Each large joint of the arm ends in a round white cover, and a coloured ring must hold that cover on. Staff see it and wipe it with alcohol; technicians take it off to reach the electronics.

Datum is the housing's end face, heights outward. The housing is 114 mm across and has four M2.5 threads, 7 mm deep, on a 106 mm circle at 45° and every 90° from there. Its face is flat from 101 mm outward.

The cover lies on that face with a brim 106 mm across and 1.5 mm thick. Its crown, 97.1 mm across, rises to 5 mm. The brim has a notch of 5.4 mm round each screw. The cover seals by itself in the housing's bore, so the ring needn't squeeze a seal. It only has to keep the cover from lifting or turning when the cable clipped to it is tugged. Expect 900 rings a year.

A visible, coloured ring with pockets and bosses, 900 times a year, suits injection moulding. ABS gives a clean surface without paint. All upright faces have 1.5° of draft.

The ring must not clamp the brim hard, or the plastic would creep and the screws go loose. So it stands on the housing itself, by its outer edge and by four bosses 5 mm across and 1.6 high round the screws. The brim lies in the recess between, shut in but not squeezed. A recess of 1.5 mm, like the brim, would leave no play: a brim that comes out 0.05 mm too thick would take the screws' force before the bosses reach the housing. So the recess is 1.6 mm deep, held to ±0.05 mm, and the cover's designer is asked to hold the brim to 1.5 ± 0.05 mm. That leaves 0.1 mm of play, and between 0 and 0.2 mm at the limits. A tug can lift the cover by no more than that, and its seal in the bore stays shut. The bosses sit in the cover's notches and keep it from turning.

The ring's bore is 98 mm, which leaves 0.45 mm round the crown and covers about 4 mm of brim. It is 5 mm high, level with the crown. Screw pockets are 2.5 mm deep, so M2.5 cap heads end flush and nothing catches a cloth. The outside is 116 mm with a 1 mm round on its top edge.

The part in FreeCAD (millimetres):

```python
"""Large cap ring."""

import FreeCAD as App
import Part
from FreeCAD import Vector
from math import cos, pi, radians, sin, tan

CLEAR = {2.5: 2.9, 3: 3.4, 4: 4.5, 5: 5.5, 6: 6.6, 8: 9}
ring_d, ring_bore, cap_pcd = 116, 98, 106
DIAGONAL = 45
CAP_H, COVER_T, CAP_SEAT, CAP_POCKET, CAP_SCREW = 5, 1.5, 2.5, 4.8, (2.5, 8)
CAP_BOSS = 5
BRIM_PLAY = 0.1  # of the cover's brim under the ring; with recess and brim each held to 0.05, the screws never squeeze it
MOULD_DRAFT = tan(radians(1.5))


def half_section(*corners):
    """The face that is revolved about Z. A corner is (diameter, z)."""
    points = [Vector(d / 2, 0, z) for d, z in corners]
    return Part.Face(Part.makePolygon(points + points[:1]))


def polar(r, angle):
    return r * cos(radians(angle)), r * sin(radians(angle))


def circle(pcd, count, z=0, start=DIAGONAL):
    """Places on a bolt circle."""
    return [Vector(*polar(pcd / 2, start + k * 360 / count), z) for k in range(count)]


def drafted(d, rise):
    return d - 2 * rise * MOULD_DRAFT


recess, depth, hole = cap_pcd + 2, COVER_T + BRIM_PLAY, CLEAR[CAP_SCREW[0]]
section = half_section((recess, 0), (ring_d, 0), (drafted(ring_d, CAP_H), CAP_H), (drafted(ring_bore, CAP_H - depth), CAP_H),
                       (ring_bore, depth), (drafted(recess, depth), depth))
ring = section.revolve(Vector(0, 0, 0), Vector(0, 0, 1), 360)
top_rim = [e for e in ring.Edges if e.CenterOfMass.z > CAP_H - 0.01 and e.Length > pi * cap_pcd]
ring = ring.makeFillet(1, top_rim)

bosses = [Part.makeCone(CAP_BOSS / 2, drafted(CAP_BOSS, -depth) / 2, depth, p) for p in circle(cap_pcd, 4)]
ring = ring.fuse(bosses).removeSplitter()

pockets = [Part.makeCone(CAP_POCKET / 2, drafted(CAP_POCKET, CAP_SEAT - CAP_H) / 2, CAP_H - CAP_SEAT, p)
           for p in circle(cap_pcd, 4, CAP_SEAT)]
holes = [Part.makeCone(drafted(hole, CAP_SEAT) / 2, hole / 2, CAP_SEAT, p) for p in circle(cap_pcd, 4)]

result = ring.cut(pockets).cut(holes).removeSplitter()
Part.show(result)
```
